- Lines the tube of a 12 kV expulsion fuse. When the link melts on a fault of up to 6.3 kA, the arc burns inside this part, which must supply the gas that blows it out.
- Datum: upper end of the fuse tube, on its axis.
- Fuse tube: 20.5 mm bore, 300 mm long, glass-fibre. The liner is bonded into it with epoxy.
- Upper end: a metal floor with a 14 mm hole, closed by a cap.
- Lower end: a metal lip with a 19 mm hole at 300 mm, open to the air. Gas and the link's remains leave here.
- Fuse link: an 8 mm sheath down the middle, reaching 120 mm into the tube, then a 5 mm stranded tail.
- Gas pressure: 20 MPa assumed, until a breaking test.
- Outdoor service, −40 to +40 °C.
- 20,000 a year.

Arc-quenching vulcanised fibre gives off gas when an arc touches it, which is what this part is for. It is wound as a plain tube with an even wall and runs the full 300 mm, so the arc faces fibre from the floor to the lip.

The outside is 20.1 mm, leaving 0.2 mm a side for epoxy. That bond must be filled all round. Unsupported, the 1.3 mm wall would see 20 × 8.75/1.3 = 135 MPa of hoop stress, too much for fibre. Backed by epoxy, it passes the pressure on to the glass-fibre tube.

The bore is 17.5 mm. It leaves 4.75 mm round the link's sheath, and being smaller than the 19 mm lip it gives the gas no ledge to strike on its way out. The lip still overlaps the liner's end by 0.55 mm all round, which keeps it in the tube if the bond lets go.

CAD program (build123d, mm):

```python
"""Liner."""

from build123d import *

LINER_D = 20.5
BORE = 17.5
BOND = 0.1
SHOULDER_X = -113
MOUTH_X = 197
UPPER_FLOOR = 7
LOWER_LIP = 3
TUBE_L = MOUTH_X - LOWER_LIP - SHOULDER_X - UPPER_FLOOR
UP = (Align.CENTER, Align.CENTER, Align.MIN)
outer = LINER_D - 4 * BOND
inner = BORE
length = TUBE_L

with BuildPart() as part:
    Cylinder(outer / 2, length, align=UP)
    Cylinder(inner / 2, length, align=UP, mode=Mode.SUBTRACT)

result = part.part
```
